Keep a rod seal from being blown out of a welding gun's air cylinder. Datum: the cylinder's nose face, on the rod's axis.
- The seal is 45 mm outside, sits flush in the face, and sees 6 bar from behind.
- The 35 mm rod slides through and is live at weld voltage. The cylinder is not live, so leave at least 1 mm round the rod.
- The nose offers four M4 threads on Ø55, at 45°, and is about 65 mm across. M4×12 screws need 8 mm of thread.
- A holder on the rod comes within 42 mm of the face.
- Spatter and cooling water reach the place, and paint would burn off.
- 200 a year.

Air pushes on the seal's ring with (45² − 35²) × π/4 × 0.6 = 377 N, or 94 N per screw. A flat ring is enough.

The bore is 38 mm. That leaves 1.5 mm round the live rod and still covers the seal's outer 3.5 mm on every side. The outside is 66 mm, about the width of the nose, so the Ø4.5 screw holes keep 3.2 mm of metal outside them.

I take 3 mm sheet, which leaves 9 mm of each screw for the thread. Stainless steel 304 needs no paint in the wet. The ring is cut by laser with its four holes in one pass, then tumbled to take off the burrs next to the rod.

The model, in CadQuery:

```python
"""Gland plate."""

import cadquery as cq

CLEARANCE = {3: 3.4, 4: 4.5, 5: 5.5, 6: 6.6, 8: 9, 10: 11, 12: 13.5, 16: 17.5}

GUN_ROD = 35
GLAND_PLATE = (GUN_ROD + 3, 66, 3)      # it keeps the rod's seal in against the air

result = (
    cq.Workplane("XY")
    .circle(GLAND_PLATE[1] / 2)
    .circle(GLAND_PLATE[0] / 2)
    .extrude(GLAND_PLATE[2])
    .cut(
        cq.Workplane("XY")
        .polarArray(55 / 2, 45, 360, 4)
        .circle(CLEARANCE[4] / 2)
        .extrude(GLAND_PLATE[2])
    )
)
```
